The owner of a robotic mower changes its battery from below, through an opening that this hatch closes. Datum: the opening's centre; x across, z from the ground, mm.

- Opening 129 × 40.5 in a flat underside at z 64. Bosses for 4.2 screws at (±75, ±15).
- A self-adhesive foam ring, 3 thick, 141 × 52.5 outside and 130 × 41.5 inside, has to be squeezed by 25 to 35 %, however hard the screws are turned.
- The battery pack, 124 × 35.7 in plan, ends at z 73, but for a pull tab within x ±13 that hangs to z 63.5, and weighs about 0.35 kg. The hatch keeps its lower end from moving, and bears up to 70 N on bumps.
- Nothing but screw heads below z 55.
- Wet grass, stones, water jets.
- 30,000 a year.

Owners will overtighten the screws, so the squeeze must not depend on them. Four posts, 2.1 mm high, meet the tub's underside and leave the 3 mm foam squeezed by 30 %. They stand outside the ring, so no screw hole can leak into the bay.

The plate is 166 × 56 × 3 mm, moulded in glass-filled nylon against stones. Two long ribs and two short ones rise to z 80 and surround the lowest 7 mm of the pack with 0.3 to 0.4 mm of play. Their top 2 mm lean outward as a lead-in. Four cross ribs end 0.2 mm under the pack and carry it.

The long ribs also stiffen the plate but end 15 mm short of the screws. There 35 N × 15 mm bends the bare plate: 525 Nmm on 84 mm³ is 6 MPa.

The plate's lower face is at z 59.

CAD program (build123d, mm):

```python
"""Hatch. The opening's centre is at x 0, y 56; z is from the ground."""

import math
from build123d import *

def oblong(w, h, at=(0, 0)):
    return [(at[0] + i * w / 2, at[1] + j * h / 2) for i, j in ((1, -1), (1, 1), (-1, 1), (-1, -1))]


WALL = 3.0
DRAFT = 1.5
PIN_DRAFT = 0.6
CLEAR = 4.6
SUMP = 64
BAY_Y = 56
BAY_TOP = 149.5
HATCH_TOP = SUMP - 2.1
HATCH_SCREWS = oblong(150, 30, (0, BAY_Y))
PACK = (124, 76)
PACK_Z = (-12.2, 8, 23.5)
PACK_FOOT = BAY_TOP - 0.5 - PACK[1]
PACK_PLAN = (PACK[0], PACK_Z[2] - PACK_Z[0])
PACK_PLAY = 0.2


def grown(points, by):
    """A polygon with each side moved out."""
    p = [Vector(*q[:2]) for q in points]
    way = math.copysign(1, sum(a.cross(b).Z for a, b in zip(p, p[1:] + p[:1])))
    out = [(b - a).normalized().cross(Vector(0, 0, way)) for a, b in zip(p, p[1:] + p[:1])]
    return [tuple(q + (m + n) * (by / (1 + m.dot(n))))[:2] for q, m, n in zip(p, out[-1:] + out, out)]


def ring(points, z, r=0.0, grow=0.0):
    """A polygon at height z with corners of radius r, moved out by grow."""
    p = [Vector(*q, z) for q in grown(points, grow)]
    if not r:
        return Wire.make_polygon(p)
    way, arcs = sum(a.cross(b).Z for a, b in zip(p, p[1:] + p[:1])), []
    for a, b, c in zip(p[-1:] + p, p, p[1:] + p[:1]):
        u, v = (a - b).normalized(), (c - b).normalized()
        radius, half = max(r + math.copysign(1, way * v.cross(u).Z) * grow, 0.3), math.radians(u.get_angle(v)) / 2
        arcs.append((b + u * (radius / math.tan(half)), b + (u + v).normalized() * (radius / math.sin(half) - radius), b + v * (radius / math.tan(half))))
    return Wire([e for arc, after in zip(arcs, arcs[1:] + arcs[:1]) for e in (Edge.make_three_point_arc(*arc), Edge.make_line(arc[2], after[0]))])


def drafted(points, z0, z1, r=0.0, grow=0.0, draft=DRAFT):
    """A prism that has this outline at z0 and narrows toward z1."""
    if not draft:
        return Solid.extrude(Face(ring(points, z0, r, grow)), (0, 0, z1 - z0))
    return Solid.make_loft([ring(points, z0, r, grow), ring(points, z1, r, grow - abs(z1 - z0) * math.tan(math.radians(draft)))], ruled=True)


def cone(at, z0, z1, d, draft=PIN_DRAFT):
    """A core pin of diameter d at z0, which narrows toward z1."""
    plane, high = Plane((*at[:2], z0), x_dir=(1, 0, 0), z_dir=(0, 0, z1 - z0)), abs(z1 - z0)
    return Solid.make_cone(d / 2, d / 2 - high * math.tan(math.radians(draft)), high, plane) if draft else Solid.make_cylinder(d / 2, high, plane)


def post(at, tip, root, d):
    """A boss of diameter d at its tip, which widens toward its root."""
    return cone(at, tip, root, d, -PIN_DRAFT)


def bore(at, z0, z1, d):
    return cone(at, z0, z1, d, 0)


def rib(a, b, root, tip, thick=1.8):
    """A drafted rib from a to b."""
    side = (Vector(*b[:2]) - Vector(*a[:2])).normalized().cross(Vector(0, 0, thick / 2))
    return drafted([tuple(Vector(*p[:2]) + side * k)[:2] for p, k in ((a, 1), (b, 1), (b, -1), (a, -1))], root, tip, draft=PIN_DRAFT)


(w, d), top = (size / 2 + PACK_PLAY + 0.9 for size in PACK_PLAN), PACK_FOOT + 7
with BuildPart() as hatch:
    add(drafted(oblong(166, 56, (0, BAY_Y)), HATCH_TOP, HATCH_TOP - WALL, 6))
    add([post(at, SUMP, HATCH_TOP - 1, 7) for at in HATCH_SCREWS] + [rib((x, BAY_Y - d), (x, BAY_Y + d), HATCH_TOP - 1, PACK_FOOT - 0.2, 2.2) for x in (-54, -18, 18, 54)])
    add([rib((-60, y), (60, y), HATCH_TOP - 1, top) for y in (BAY_Y - d, BAY_Y + d)] + [rib((x, BAY_Y - 12), (x, BAY_Y + 12), HATCH_TOP - 1, top) for x in (w, -w)])  # they hold the pack's foot
    add(drafted(oblong(2 * w, 2 * d, (0, BAY_Y)), top, top - 3, draft=20), mode=Mode.SUBTRACT)  # their lead-in
    add([bore(at, HATCH_TOP - WALL, SUMP, CLEAR) for at in HATCH_SCREWS], mode=Mode.SUBTRACT)

result = hatch.part
```
